A switch panel closes an opening in the rear wall of a floor scrubber that gets splashed and wiped down. Seal it.

From the opening's middle: the hole in the polyethylene wall is 100 × 110 mm with 6 mm corners. The stainless panel over it is flat, 2 mm thick, 148 × 158 mm with 12 mm corners. Eight M5 screws hold it, at 62 mm to the sides and 67 mm up and down, in the corners and at the middle of each side. They run into rivet nuts whose heads, 10 mm across, stand 2 mm proud of the wall; the panel comes to rest on those.

The wall is moulded without a core and is a little uneven. The panel comes off for service now and then, and the seal should survive that. 200 sets a year.

The rivet nuts' heads fix the gap at 2 mm, so the screws can't crush the seal, and I only have to choose the free thickness. Closed-cell foam of 3 mm is squeezed by a third. That leaves up to 1 mm to follow the wall's hollows, and the foam soaks up no water.

It is one closed frame without joints, cut on a steel-rule die. The outside follows the panel and the inside follows the opening, which gives a rim 24 mm wide. Eight holes of 11 mm clear the rivet heads by half a millimetre all round, so no foam gets caught on top of them and lifts the panel. Beside each hole, at least 6.5 mm of foam remain on both sides: water has to pass an unbroken strip outside the screws and another one inside.

The model, in FreeCAD:

```python
"""Panel gasket."""

import FreeCAD as App
import Part
from FreeCAD import Vector

RIVET_HEAD_D = 10
RIM = 24
RIM_CORNER_R = 12
RIM_FOAM_T = 3
PANEL_SIZE = (100, 110)


def oblong(width, height, radius):
    box = Part.makeBox(width, height, RIM_FOAM_T, Vector(-width / 2, -height / 2, 0))
    corners = [e for e in box.Edges if abs(e.CenterOfMass.z - RIM_FOAM_T / 2) < 1e-6]
    return box.makeFillet(radius, corners)


def rim_outline(size):
    return oblong(size[0] + 2 * RIM, size[1] + 2 * RIM, RIM_CORNER_R)


def rim_screws(size):
    """Eight screws round an opening, in the middle of its cover's rim."""
    return [(s * (size[0] + RIM) / 2, t * (size[1] + RIM) / 2) for s in (-1, 0, 1) for t in (-1, 0, 1) if s or t]


size = PANEL_SIZE

gasket = rim_outline(size).cut(oblong(*size, 6))
holes = [Part.makeCylinder(RIVET_HEAD_D / 2 + 0.5, RIM_FOAM_T, Vector(x, y, 0)) for x, y in rim_screws(size)]
gasket = gasket.cut(holes)

result = gasket
Part.show(result)
```
